- What it does: joins a pleated spark cover to the end of a vertical slide, one at the top and one at the bottom. It travels with the slide.
- Datum: the cover's front fold, mid-width; y toward the column.
- Slide: a plate from y 20 to y 39, with three M5 threads in its end at x 0 and ±150, y 29.5.
- Cover: a U-shaped cuff 612 wide and 134 deep, held by M4 screws at x ±298, y 22 and 112.
- Must pass: the column's face at y 137, buffer lugs at x 85 that reach forward to y 52, a screw bearing within x ±32 that reaches forward to y 47, and rails with their blocks out to x ±219.
- Load: the cover's own pull, some tens of newtons; hot sparks outside.
- Make 24 a year.

The frame has to hold a U-shaped cuff and still run past everything on the column, so it is a U itself, open toward the column.

The front limb runs from y −3 to y 39. It covers the slide plate's end, ends flush with its back and passes the screw bearing with 8 mm to spare and the lugs with 13. The 3 mm in front shelters the cuff's edge. The side limbs are 45 mm wide, from x 261 to 306, which leaves 42 mm beside the rail blocks. They stop at y 134, 3 mm off the column's face: close enough to keep most sparks out, without rubbing.

It is cut by laser from 5 mm S235 plate in one piece. The side limbs hang free from the front, and 5 mm keeps them straight under the cover's pull. It also gives the M4 screws seven turns of thread, so no nuts are needed inside the cover. Three clearance holes take the screws into the slide. The outline is symmetrical, so the same piece turned over fits the other end.

The part in FreeCAD (millimetres):

```python
"""Bellows frame."""

import FreeCAD as App
import Part
from FreeCAD import Vector

CLEAR = {3: 3.4, 4: 4.5, 5: 5.5, 6: 6.6, 8: 9, 10: 11, 12: 13.5, 16: 17.5}


def grid(xs, ys):
    return [(x, y) for x in xs for y in ys]


def corners(dx, dy, x=0, y=0):
    return grid((x - dx / 2, x + dx / 2), (y - dy / 2, y + dy / 2))


PLATE_T = 5
GUIDE_25 = dict(w=23, h=22, pitch=60, screw=6, sink=(11, 9), block=(48, 84, 40), under=5.5, holes=35, deep=8)
COLUMN_W = 580
FACE_Y = 745
LIFT_BAR = (40, 58)
SCREW_Y = FACE_Y - LIFT_BAR[1]
SLIDE_Y = SCREW_Y - GUIDE_25["block"][2]
SLIDE_T = 19
BELLOWS_Y = 608
BELLOWS_D = 134
FRAME_SCREWS = grid((-150, 0, 150), (SLIDE_Y - SLIDE_T / 2 - BELLOWS_Y,))
CUFF_OUT = 16
BELLOWS_SCREWS = corners(COLUMN_W + CUFF_OUT, 90, y=BELLOWS_D / 2)


def outline(points):
    """A polygon."""
    points = [Vector(x, y, 0) for x, y in points]
    return Part.Face(Part.makePolygon(points + points[:1]))


def holes(d, points):
    """Holes right through the plate."""
    return [Part.makeCylinder(d / 2, PLATE_T + 2, Vector(x, y, -1)) for x, y in points]


def bellows_plan(grow, out, front, side):
    """The U round the lift's rails: grown forward and sideways, so wide in front and at the sides."""
    w, d = COLUMN_W / 2 + out, BELLOWS_D
    return outline([(-w, d), (-w, -grow), (w, -grow), (w, d), (w - side, d), (w - side, front - grow), (side - w, front - grow), (side - w, d)])


part = bellows_plan(3, CUFF_OUT, SLIDE_Y - BELLOWS_Y + 3, 45).extrude(Vector(0, 0, PLATE_T))
part = part.cut(holes(CLEAR[5], FRAME_SCREWS) + holes(4, BELLOWS_SCREWS))

result = part
Part.show(result)
```
